Design the front body shell of an outdoor delivery robot, 100 a year. Zero is the middle plane at the rear seam, at the belt line. Below, the tub's edge is 484 mm wide and reaches 254 mm forward, with a bowed front and corners of about 85 mm. Above, the roof's skirt starts 322 mm up, reaching 190 mm forward and 240 mm to each side. Behind the seam the body is 490 mm wide. A clear visor, 413.4 × 56.4 mm with round ends, sits flush in the front, centred 211 mm up. Each flank takes a separate sunk panel, from 47 to 265 mm up, that runs from the seam to a raked front edge, 165 mm forward at the bottom and 121 at the top, with front corners of 27 mm radius. The shell meets rain, sun and knocks, and tooling money is short.

One large shell at 100 a year, with little money for tools, points to vacuum forming. I use ASA, which stands up to sun and needs no paint, with a 4 mm wall.

It is formed nose first, so everything has to release rearward. The flanks close in by 1.2 degrees toward the front for that. The sunk panels would be undercuts in this direction; as they are separate, their places are plain openings, routed through both flanks.

The front is bowed and leans back by about 67 mm from belt to top edge, which carries the tub's outline up to the shorter roof. A rounded shoulder draws the sides in under the roof's skirt.

The visor opening is routed to 414 × 57 mm, leaving 0.3 mm all round the visor. The panels get 1 mm, as do the joints at tub and roof. The shell stops 0.5 mm short of the seam plane. The side openings run out to the rear edge, so only strips remain above and below them, and these need a frame bonded behind.

The model, in CadQuery:

```python
"""Nose, pointing to -x. The brief's zero lies at x = -110, y = 0, z = 350."""

import math
import cadquery as cq

NOSE_X, TAIL_X, HALF_W = -366, 342, 245
NOSE_BOW, NOSE_CORNER, TAIL_BOW, TAIL_CORNER = 520, 86, 1000, 92
BELT_Z = 350
SHOULDER_Z = 642
EDGE_Z = 671
SEAM_X = -110
SEAM_GAP = 1
WALL = 4
NOSE_DRAFT = 1.2  # the nose's flanks close in toward the front
NOSE_FACE = ((330, -1, 0, 0), (430, 3, 0, 0), (540, 28, 0, 0), (SHOULDER_Z, 53, 0, 25))
SHOULDER = (NOSE_FACE[-1], (658, 57, 0, 27), (670, 66, 7, 36), (690, 80, 24, 54))
RECESS_Z = (396, 616)
RECESS_FRONT = (-276, -232)
RECESS_CORNER = 28
VISOR_Z = 561
VISOR_W = 414
VISOR_H = 57


def plan(z, front, side, rear, inside=0, draft=0):
    """The body's outline at a height: bowed ends, round corners, straight flanks."""
    marks, lean = [], math.radians(draft)
    for x, bow, corner, way in ((NOSE_X + front, NOSE_BOW, NOSE_CORNER, -1), (TAIL_X - rear, TAIL_BOW, TAIL_CORNER, 1)):
        bow, r, cx = bow - side, corner - (side + inside) / 2, x
        for _ in range(4):
            cy = HALF_W - side + (cx - SEAM_X) * math.tan(lean) - r / math.cos(lean)
            a = math.asin(cy / (bow - r))
            cx = x - way * (bow - (bow - r) * math.cos(a))
        b = math.pi / 2 + way * lean
        half = [(cx + way * r * math.cos(t), cy + r * math.sin(t)) for t in (b, (a + b) / 2, a)]
        marks += [(u, way * v) for u, v in (*half, (x, 0), *[(u, -v) for u, v in half[::-1]])]
    return (
        cq.Workplane("XY", origin=(0, 0, z))
        .moveTo(*marks[0])
        .threePointArc(marks[1], marks[2])
        .threePointArc(marks[3], marks[4])
        .threePointArc(marks[5], marks[6])
        .lineTo(*marks[7])
        .threePointArc(marks[8], marks[9])
        .threePointArc(marks[10], marks[11])
        .threePointArc(marks[12], marks[13])
        .close()
        .val()
    )


def rings(controls, wall, count, draft=0):
    """Rows along a Bezier profile, moved in by a wall's thickness."""
    rows = []
    for k in range(count):
        t, points = k / (count - 1), controls
        while len(points) > 1:
            a, b = points[:2]
            points = [[u + (v - u) * t for u, v in zip(p, q)] for p, q in zip(points, points[1:])]
        z, *insets = points[0]
        slopes = [(v - u) / (b[0] - a[0]) for u, v in zip(a[1:], b[1:])]
        drop = wall * slopes[1] / math.hypot(1, slopes[1])
        inner = [i - drop * m + wall * math.hypot(1, m) for i, m in zip(insets, slopes)]
        rows.append((z - drop, *inner, inner[1] - insets[1], draft))
    return rows


def nose_body(wall):
    rows = rings(NOSE_FACE, wall, 6, NOSE_DRAFT)
    face = cq.Solid.makeLoft([plan(*r) for r in rows])
    shoulder = cq.Solid.makeLoft([plan(*r) for r in (rows[-1], *rings(SHOULDER, wall, 6, NOSE_DRAFT)[1:])])
    return cq.Workplane(obj=face).union(cq.Workplane(obj=shoulder))


outer, inner = nose_body(0), nose_body(WALL)

clip = (
    cq.Workplane("XY", origin=(NOSE_X - 10, 0, BELT_Z))
    .box(SEAM_X - SEAM_GAP / 2 - (NOSE_X - 10), 600, EDGE_Z - BELT_Z, centered=(False, True, False))
)

visor = (
    cq.Workplane("YZ", origin=(NOSE_X, 0, VISOR_Z))
    .slot2D(VISOR_W, VISOR_H)
    .extrude(110)
)

# The recesses would lock the nose on its tool, so they are cheeks, bonded on lapping frames
recess = (
    cq.Workplane("XZ", origin=(0, 300, 0))
    .polyline([
        (RECESS_FRONT[0], RECESS_Z[0]),
        (SEAM_X + 60, RECESS_Z[0]),
        (SEAM_X + 60, RECESS_Z[1]),
        (RECESS_FRONT[1], RECESS_Z[1]),
    ])
    .close()
    .extrude(600)
    .edges("|Y")
    .edges("not >X")
    .fillet(RECESS_CORNER)
)

result = outer.intersect(clip).cut(inner).cut(visor).cut(recess)
```
